A small flight camera hangs between two upright cheeks in the nose of a quadcopter. This job is one cheek, used on both sides.

From the cheek's middle at floor level, x along the craft, in mm:
- Posts hold the floor and the deck 28.0 apart. The cheek must not rattle between them.
- The floor is 2.5 thick and the deck 2; both have slots 5.1 long and 2.3 wide at x = ±9.5.
- The posts leave room from x = -15 to +18.
- The cheeks' inner faces stand 20 apart, for a camera 19 wide held by M2 screws through its sides. Pilots fit different cameras, so the screws need a choice of height and of place along x.
- The camera weighs little; vibration is constant.
- Outdoors.
- 1,000 a year, at low cost.

A flat piece suits both the slots and the price, so I rout it from 2 mm phenolic sheet. Even sheet that runs 0.2 mm thick still enters a 2.3 mm slot.

The body is 24 mm long and 28.08 mm high, 0.08 mm more than the posts, so the deck pinches it when its screws are tightened. That height is held closely, or the pinch would be lost. Two tabs at each edge, 5 mm long, stop about 0.2 mm short of the far face of floor and deck. They sit at the ends of the plate, so the bearing shoulders lie between them. A round relief at each inner tab root clears the cutter's radius and lets the shoulder seat flat.

Seven slots, 2.2 mm wide, lie at several heights from 4 to 19.5 mm. They pass M2 screws, let the camera slide and turn before it is tightened, and lighten the plate.

CAD program (CadQuery, mm):

```python
"""Camera plate, drawn lying flat: x along the craft, y up from the lower shoulder, z through the thickness."""

import math
import cadquery as cq

M2_HOLE = 2.2
BOTTOM_T = 2.5
ARM_T = 5
MIDDLE_T = 3
TOP_T = 2
SHORT_POST = 20
LONG_POST = ARM_T + MIDDLE_T + SHORT_POST
PINCH = 0.04  # at each end of the plate, so that the deck's screws clamp it
TAB = 5
TAB_SHORT = 0.2
TAB_LEAD = 0.5
TAB_RELIEF = 1.2
CAMERA_T = 2
CAMERA_L = 24
CAMERA_SLOTS = [
    ((-9, 19.5), (8, 19.5)), ((-9, 14), (-2.5, 14)), ((4, 13.5), (8, 14)), ((-9, 9), (0.5, 9)), ((7, 7.5), (9, 9)),
    ((-9, 4), (-5.5, 4)), ((-1.5, 4), (8, 4)),
]

height = LONG_POST + 2 * PINCH
foot = TAB_SHORT - BOTTOM_T
head = height + TOP_T - TAB_SHORT
outer = CAMERA_L / 2
inner = outer - TAB  # the shoulders lie between the tabs, where the decks can spring

# Half the outline, with the cutter's relief wherever a shoulder meets a tab
plate = (
    cq.Workplane("XY")
    .moveTo(0, 0)
    .lineTo(inner - 2 * TAB_RELIEF, 0)
    .threePointArc((inner - TAB_RELIEF, TAB_RELIEF), (inner, 0))
    .lineTo(inner, foot)
    .lineTo(outer, foot)
    .lineTo(outer, head)
    .lineTo(inner, head)
    .lineTo(inner, height)
    .threePointArc((inner - TAB_RELIEF, height - TAB_RELIEF), (inner - 2 * TAB_RELIEF, height))
    .lineTo(0, height)
    .mirrorY()
    .extrude(CAMERA_T)
    .edges("|Z")
    .edges("<Y or >Y")
    .fillet(TAB_LEAD)
)

for start, end in CAMERA_SLOTS:
    (x0, y0), (x1, y1) = start, end
    slot = (
        cq.Workplane("XY")
        .center((x0 + x1) / 2, (y0 + y1) / 2)
        .slot2D(math.dist(start, end) + M2_HOLE, M2_HOLE, math.degrees(math.atan2(y1 - y0, x1 - x0)))
        .extrude(CAMERA_T)
    )
    plate = plate.cut(slot)

result = plate
```
